The first gear of a robot vacuum's wheel drive sits on the motor's knurled 2 mm shaft, which ends 8 mm from the motor's mounting face. It drives a PA6 gear of 45 teeth, module 0.5, 20 degrees, profile shift −0.3, whose axis lies 14 mm away and whose teeth stand between 3.1 and 6.5 mm from the same face. The motor gives 2.5 mN m at 4,850 rpm and 10 mN m for short peaks, in both directions, in a closed and lightly greased case. Heads of the motor's screws come within 5.7 mm of the shaft's axis. Two go into each cleaner, so 200,000 are needed a year, and they should run quietly.

The centre distance sets the tooth count: 2 × 14 / 0.5 − 45 = 11. So few teeth would be undercut at the root, so I shift the profile by +0.3, which also balances the mating gear's −0.3 and keeps the centres at 14 mm. The shift makes the tips narrow. Shortening them to 0.9 module leaves a land of about 0.2 mm. Each tooth is thinned by 0.05 mm for backlash.

I mould it in acetal, which runs quietly against PA6. At peak torque a tooth carries 10 / 2.75 = 3.6 N, about 7 MPa at its root.

The teeth run from 2.6 to 6.9 mm and so cover the mating gear at both ends. The bore is 1.95 mm, a press fit on the knurl, with 1.3 mm of material left under the teeth. The teeth have no draft, so contact spreads over the full width.

CAD program (CadQuery, mm):

```python
"""Motor pinion."""

import math
import cadquery as cq

MODULE, COUNT = 0.5, 11
SHIFT = 0.3
BACKLASH = 0.1
PLANE_A, PLANE_B = (2.1, 6.5), (6.9, 10.5)
MOTOR_SHAFT = 2.0


def polar(radius, angle):
    return radius * math.cos(math.radians(angle)), radius * math.sin(math.radians(angle))


def gear_teeth(module, count, z0):
    """Involute teeth, 20 degrees, with a tooth on +x."""
    angle = math.radians(20)
    pitch = module * count / 2
    base, root, tip = pitch * math.cos(angle), pitch - module * (1.25 - SHIFT), pitch + module * (SHIFT + 0.9)
    flank = (max(base, root) + tip) / 2

    def involute(a):
        return math.tan(a) - a

    def half(r):
        tooth = (math.pi / 2 + 2 * SHIFT * math.tan(angle) - BACKLASH / 2 / module) / count
        return math.degrees(tooth + involute(angle) - involute(math.acos(min(base / r, 1))))

    step = 360 / count
    outline = cq.Workplane("XY", origin=(0, 0, z0)).moveTo(*polar(root, -half(root)))
    for k in range(count):
        middle = k * step
        if k:
            outline = outline.lineTo(*polar(root, middle - half(root)))
        outline = (
            outline
            .threePointArc(polar(flank, middle - half(flank)), polar(tip, middle - half(tip)))
            .lineTo(*polar(tip, middle + half(tip)))
            .threePointArc(polar(flank, middle + half(flank)), polar(root, middle + half(root)))
        )
    return outline.close()


z0, z1 = PLANE_A[0] + 0.5, PLANE_B[0]
pinion = (
    gear_teeth(MODULE, COUNT, z0)
    .extrude(z1 - z0)
    .faces(">Z")
    .workplane(origin=(0, 0, 0))
    .hole(MOTOR_SHAFT - 0.05)
)

result = pinion
```
